Two pairs of arms carry the mulching head in front of our carrier. You design one arm; all four are the same.

Datum: the pivot's axis, x forward, z up, arms level. At the pivot, both arms of a pair sit on a steel boss 70 mm across. The lift cylinder's 30 mm pin is at (480, 140), and its 35 mm eye works in the 36 mm between the two arms. The head's mounting plate has its rear face at x 590, from z 0 to 220. An 80 mm square cross tube meets the inner arms at (390, 20). A radius of 70 mm about the pivot is free.

At full lift the cylinder's 75 mm barrel ends 54 mm from its pin and runs back from it, rising at 12°. The arms must clear it.

A tree against the head can put 9 kNm into one arm at the mounting plate; the cylinder adds up to 28 kN. 600 a year.

The greatest moment sits at the mounting plate, so the arm is tallest there: 200 mm of its front edge is welded to the 220 mm plate. At 15 mm thick that gives 9,000,000 / (15 × 200² / 6) = 90 MPa. S355 plate, laser cut, is enough.

Behind the cylinder's pin the arm drops to a bar about 120 mm high. This makes room for the barrel, which passes about 3 mm clear of the step at full lift. A 60 mm radius in that corner keeps the stress from gathering.

This bar is the most heavily stressed part of the arm. The cylinder pushes against the tree and so takes some of the moment off the bar. Even with all 9 kNm left in it, the stress is 9,000,000 / (15 × 120² / 6) = 250 MPa, and S355 yields at 355 MPa.

The pivot end is rounded to stay within 61 mm of the axis. Its 70.4 mm hole fits over the boss for welding.

The pin bears with 28,000 / (30 × 15) = 62 MPa. Its hole is cut in a jig after welding, in line through both arms, because welding heat would shift holes cut before.

The model, in CadQuery:

```python
"""Lift arm, drawn where it stands on the carrier: the pivot's axis is at x 1130, z 280.

The cylinder pin's hole is shown finished; leave it out of the laser cutting.
"""

import cadquery as cq

SIDE = "XZ"
CUT_PLAY = 0.4
LIFT_CYLINDER = dict(bore=63, rod=35, tube=75, pin=30, eye_w=35, neck=42, base=28, piston=105, gland=67, closed=456)  # the arm uses only the pin's diameter
LIFT_PIVOT = (1130, 280)
LIFT_EYE = (1610, 420)
LIFT_T = 15
LIFT_BOSS_D = 70
LIFT_ARM = [(1072, 222, 56), (1560, 235, 60), (1720, 290), (1720, 490), (1590, 465, 35), (1530, 355, 60), (1072, 338, 56)]


arm = (
    cq.Workplane(SIDE)
    .polyline([p[:2] for p in LIFT_ARM]).close()
    .moveTo(*LIFT_PIVOT).circle((LIFT_BOSS_D + CUT_PLAY) / 2)
    .moveTo(*LIFT_EYE).circle(LIFT_CYLINDER["pin"] / 2)
    .extrude(LIFT_T / 2, both=True)
)

# a third number rounds that corner
for x, z, *radius in LIFT_ARM:
    if radius:
        arm = arm.edges(cq.selectors.NearestToPointSelector((x, 0, z))).fillet(radius[0])

result = arm
```
